On a fixed 12 mm axle, a ball bearing 10 mm wide sits in the middle of a wheel, and the plate that holds the axle has its face 15.875 mm from the wheel's mid-plane. A distance piece must fill the space between them and pass the nut's clamping force, up to 8 kN, from the plate to the bearing's inner ring, which is 18.4 mm in outside diameter; the outer ring and a wheel hub with a 27 mm bore turn round it. The yearly number is 40.

Half the bearing takes 5 mm of the 15.875, so the length is 10.875 mm. This is the dimension that matters, as it puts the wheel in line with its rail.

The piece may touch only the inner ring. An outside diameter of 17 mm stays inside its 18.4 mm and leaves 5 mm of space to the turning hub. The bore is 12.2 mm, so it slides onto the axle.

With 0.5 mm chamfers on the outer edges, each end face runs from 12.2 to 16 mm and has 84 mm². The nut's 8 kN then gives 95 MPa at the plate. The inner ring's bore has rounded edges, of 0.6 to 1 mm, so at worst only 14 to 16 mm bears on that side: 47 mm² and 170 MPa. Steel takes both without settling. I turn it from free-cutting bar, so that the end faces come out square to the bore, then tumble it and zinc-plate it.

The model, in build123d:

```python
"""Axle spacer."""

from build123d import *

LEAD_IN = 0.5
BEARINGS = {608: (8, 22, 7, 12.5), 6201: (12, 32, 10, 18.4), 6204: (20, 47, 14, 28.6)}  # ISO 15: bore, outside, width; inner ring
BAR = 31.75
AXLE_HEAD_D = 17
AXLE_SPACER_L = (BAR - BEARINGS[6201][2]) / 2


def turned(*points):
    """A profile of (radius, z), revolved about z."""
    with BuildSketch(Plane.XZ) as profile:
        Polygon(*points, align=None)
    revolve(profile.sketch, Axis.Z)


def ring(outside, bore, length, edge=LEAD_IN):
    r = outside / 2
    turned((bore / 2, 0), (r - edge, 0), (r, edge), (r, length - edge), (r - edge, length), (bore / 2, length))


with BuildPart() as spacer:
    ring(AXLE_HEAD_D, BEARINGS[6201][0] + 0.2, AXLE_SPACER_L)

result = spacer.part
```
